Needed: the lower of two supports for a pair of rollers that run on a round column and keep a 4 m lifting arm from tilting.

The column's axis is the datum, with x toward the arm.
- The rollers' track on the column is 175 mm across, and the part swings round it.
- A post of square tube, 50 x 50 x 8 mm with its corners rounded to 12 mm, centred at x = 123, carries the part permanently.
- The rollers' M12 bolts stand at x = 86.3, y = ±83.4. Round each bolt a bush, 20 mm across and 14 mm long, must slide in this part.
- Each bush presses upward on a roller's axle, which ends 2 mm above the part. The nut below must bear on the bush, not on the part.
- Load: about 5 kN at each bolt, outward from the column at 45°.
- 300 a year.

All the forces lie in one level plane, so a flat plate does the work: 10 mm of S355, laser-cut. The bush is 14 mm long and starts 2 mm above the plate, so it also stands out 2 mm below, and the nut clamps bush and axle without bending the yoke.

The front is cut to a radius of 90.5 mm, 3 mm clear of the track. A notch at the back takes the post on three sides, with 0.4 mm of room each side for welding. Only 7.5 mm is left between notch and column, so the post itself bridges the two halves.

Beside the post each ear is about 61 mm wide. The 5 kN bends it there with about 0.3 kN m, roughly 50 MPa. The ears' corners are rounded to 24 mm.

The 20 mm holes are reamed after welding, in line with those of the support above, or the bushes would jam.

The part in CadQuery (millimetres):

```python
"""Lower yoke."""

import math
import cadquery as cq


def sin(degrees):
    return math.sin(math.radians(degrees))


def cos(degrees):
    return math.cos(math.radians(degrees))


DROP_TUBE_W, DROP_TUBE_WALL = 50, 8  # the rollers' load bends and twists it
CORNER = 1.5  # a hollow section's outer radius, in walls
WELD_FIT = 0.4  # room on each side of the post, for welding
DROP_X = 123
TRACK_OD = 175  # a renewable band of heat-treated steel; a roller presses on it with up to 12 kN, 1100 MPa
ROLLER_D = 65
ROLLER_SPREAD = 45
ROLLER_X, ROLLER_Y = (TRACK_OD + ROLLER_D) / 2 * cos(ROLLER_SPREAD), (TRACK_OD + ROLLER_D) / 2 * sin(ROLLER_SPREAD)
YOKE_T = 10
YOKE_EAR = 26
YOKE_GAP = 3
CLAMP_BUSH_OD = 20
ECCENTRIC_THROW = 2
AXLE_X, AXLE_Y = ROLLER_X + ECCENTRIC_THROW * sin(ROLLER_SPREAD), ROLLER_Y - ECCENTRIC_THROW * cos(ROLLER_SPREAD)  # at mid setting
hole = CLAMP_BUSH_OD

back, half = DROP_X + DROP_TUBE_W / 2, DROP_TUBE_W / 2 + WELD_FIT
ear_x, ear_y = ROLLER_X - YOKE_EAR, ROLLER_Y + YOKE_EAR

post = (
    cq.Workplane("XY")
    .box(2 * DROP_TUBE_W, 2 * half, YOKE_T, centered=(True, True, False))
    .edges("|Z")
    .fillet(CORNER * DROP_TUBE_WALL)
    .translate((back, 0, 0))
)
yoke = (
    cq.Workplane("XY")
    .polyline([
        (ear_x, -ear_y),
        (ROLLER_X + YOKE_EAR, -ear_y),
        (back, -2 * half),
        (back, 2 * half),
        (ROLLER_X + YOKE_EAR, ear_y),
        (ear_x, ear_y),
    ])
    .close()
    .extrude(YOKE_T)
    .edges("|Z and (not >X)")
    .fillet(YOKE_EAR - 2)
    .cut(cq.Workplane("XY").circle(TRACK_OD / 2 + YOKE_GAP).extrude(YOKE_T))
    .cut(post)
    .faces(">Z")
    .workplane(origin=(0, 0, 0))
    .pushPoints([(AXLE_X, AXLE_Y), (AXLE_X, -AXLE_Y)])
    .hole(hole)
)

result = yoke
```
